An idler roller needs an end piece that carries it on its fixed axle. There are four in each robot, 800 a year.

Take the roller's end face as datum. The roller has a bore of 65 mm for the first 15 mm, then 60 mm. The piece must stay in the roller by itself and not stand out of the end face, because a bar passes 1 mm away.

It holds a ball bearing 12 × 28 × 8 and, outside that, a lip seal 12 × 28 × 7 that starts at the end face. Between the bearings the axle thickens to 15 mm, and mustn't touch. Belt pull and ground load put up to 600 N on each bearing. The roller works in wet sand and cement.

The hub has to turn a 65 mm bore into a 28 mm bearing seat within 15 mm of depth. Seal and bearing together use all 15, so there is no room left for a shoulder behind the bearing.

I let the hub run on into the roller. Its rim is 65.1 mm by 15, which presses into the bore with 0.1 mm of interference. Behind it a collar of 40 mm diameter stands 4 mm further in, where the roller is hollow. The 28.003 mm seat goes 15 deep and ends on that collar, which is bored 23 mm. This backs the outer ring and clears the 15 mm axle by 4 mm all round.

The seat is turned wider than the bearing needs, because it closes in the roller. The roller is 76 mm outside, and its press fit squeezes the rim with about 13 MPa, which closes the seat by 0.013 mm to 27.99. The bearing then has 0.01 mm of interference. A seat turned to 27.99 would close to 27.977 and give it 0.023 mm, which can use up its running clearance.

It is turned from 6061-T6 bar. Seat and rim are concentric to each other, so the roller runs true. The edges have 0.5 mm chamfers to lead in hub, bearing and seal.

The model, in FreeCAD:

```python
"""Idler hub."""

import FreeCAD as App
import Part
from FreeCAD import Vector

SEAT_28 = 28.003  # as turned; the press fit in the roller closes it to 27.99
LEAD_IN = 0.5
BEARINGS = {688: (8, 16, 5), 6900: (10, 22, 6), 6901: (12, 24, 6), 6001: (12, 28, 8), 6002: (15, 32, 9), 6810: (50, 65, 7)}  # bore, outside, width
HUB_L = 15
HUB_D = 65
IDLER_SEAL_W = 7

IDLER_DEEP = IDLER_SEAL_W + BEARINGS[6001][2]

hub_r = (HUB_D + 0.1) / 2
collar_r = 40 / 2
seat_r = SEAT_28 / 2  # seat of a lip seal and a bearing 6001
bore_r = 23 / 2
length = HUB_L + 4

# The profile as (radius, z), with its edges chamfered
profile = [
    # outside, upwards
    (hub_r - LEAD_IN, 0),
    (hub_r, LEAD_IN),
    (hub_r, HUB_L - LEAD_IN),
    (hub_r - LEAD_IN, HUB_L),
    (collar_r, HUB_L),
    (collar_r, length - LEAD_IN),
    (collar_r - LEAD_IN, length),
    # inside, downwards
    (bore_r + LEAD_IN, length),
    (bore_r, length - LEAD_IN),
    (bore_r, IDLER_DEEP + LEAD_IN),
    (bore_r + LEAD_IN, IDLER_DEEP),
    (seat_r, IDLER_DEEP),
    (seat_r, LEAD_IN),
    (seat_r + LEAD_IN, 0),
]

points = [Vector(r, 0, z) for r, z in profile]
section = Part.Face(Part.makePolygon(points + points[:1]))

result = section.revolve(Vector(0, 0, 0), Vector(0, 0, 1), 360)
Part.show(result)
```
